This piston holds the tail bearing of a worm and shifts it lengthwise under oil pressure, so that the worm stays pressed against a table wheel with 0.2 mm of backlash. Measured from the worm housing's face, the 6208 bearing (80 mm outside, 18 mm wide) starts at 15 mm, and the shaft's end with its fastenings, up to 62 mm across, reaches to 71 mm; the cylinder round the piston has a 100 mm bore up to 33 mm and a 125 mm chamber from 33 to 69 mm, with 5 mm oil passages at 36 and 66 mm, and a cover continues the 100 mm bore to a floor at 96 mm. Oil at 5 bar on either side has to give about 2.2 kN, oil that leaks into the cover must find its way back to the worm housing, and twelve machines a year take one each.

The worm turns and the piston does not, so the piston is a sleeve round the bearing. A shoulder with a 70 mm hole and a circlip hold the bearing's outer ring, and the push reaches the worm in both directions. Behind the bearing the 80 mm bore stays open, which clears the shaft's end and lets leaked oil drain through the bearing.

A rod of 100 mm on both sides of a 125 mm collar gives equal areas: 4,418 mm² x 0.5 N/mm² = 2.2 kN. The collar is 24 mm thick, with a 110 mm rim on each face. The rims keep it off the chamber's ends, so that it never covers the oil passages. Over the rims it measures 35 mm in a 36 mm chamber; 0.5 mm of float each way exceeds the backlash.

It is turned from C45 hollow bar, and rods and collar are ground in one holding, because all three run with 0.05 mm of play. Each has an O-ring groove. Under the rod's grooves 6.75 mm of wall remains.

The model, in CadQuery:

```python
"""Preload piston. Carries the damping worm's tail in a housing seat 6208; its bore vents the cover to the sump."""

import cadquery as cq

PLAY = 0.05  # running clearance of ways and journals
GLAND = (5, 3.25)
WORM_BOX_Y = (-430, 430)
WORM_NECK = WORM_BOX_Y[1] + 15
PISTON_D = 125
PISTON_ROD = 100
PISTON_Z = (39, 63)
PRELOAD_ROOM = (33, 69)
PISTON_FLOAT = 0.5
BEARINGS = {6208: (40, 80, 18), 32010: (50, 80, 20), "NU310": (50, 110, 27), 7018: (90, 140, 24), 7312: (60, 130, 31)}
CIRCLIPS = {40: (37.5, 1.85, 46, 1.75), 80: (83.5, 2.65, 70, 2.5)}


def both(half, about=0):
    return (about - half, about + half)


def mid(span):
    return (span[0] + span[1]) / 2


def inset(span, by):
    return (span[0] + by, span[1] - by)


def gland(d, z):
    """The corners of an O-ring's groove on a spigot or piston, toward +z."""
    (z0, z1), r, floor = both(GLAND[0] / 2, z), (d - PLAY) / 2, d / 2 - GLAND[1]
    return [(r, z0), (floor, z0), (floor, z1), (r, z1)]


ROD_GLANDS = (22, 80)

rod, collar, (front, back) = (PISTON_ROD - PLAY) / 2, (PISTON_D - PLAY) / 2, (5, 90)
seat, (groove, width, *_) = WORM_NECK - WORM_BOX_Y[1], CIRCLIPS[80]
clip, stops, rim = seat + BEARINGS[6208][2], inset(PRELOAD_ROOM, PISTON_FLOAT), PISTON_ROD / 2 + 5
profile = [
    (35, front), (rod - 1, front), (rod, front + 3),
    *gland(PISTON_ROD, ROD_GLANDS[0]),
    (rod, stops[0]), (rim, stops[0]), (rim, PISTON_Z[0]), (collar, PISTON_Z[0]),
    *gland(PISTON_D, mid(PISTON_Z)),
    (collar, PISTON_Z[1]), (rim, PISTON_Z[1]), (rim, stops[1]), (rod, stops[1]),
    *gland(PISTON_ROD, ROD_GLANDS[1]),
    (rod, back - 3), (rod - 1, back),
    (41, back), (40, back - 3),
    (40, clip + width), (groove / 2, clip + width), (groove / 2, clip), (40, clip),
    (40, seat), (35, seat),
]

result = cq.Workplane("XZ").polyline(profile).close().revolve(360, (0, 0, 0), (0, 1, 0))
```
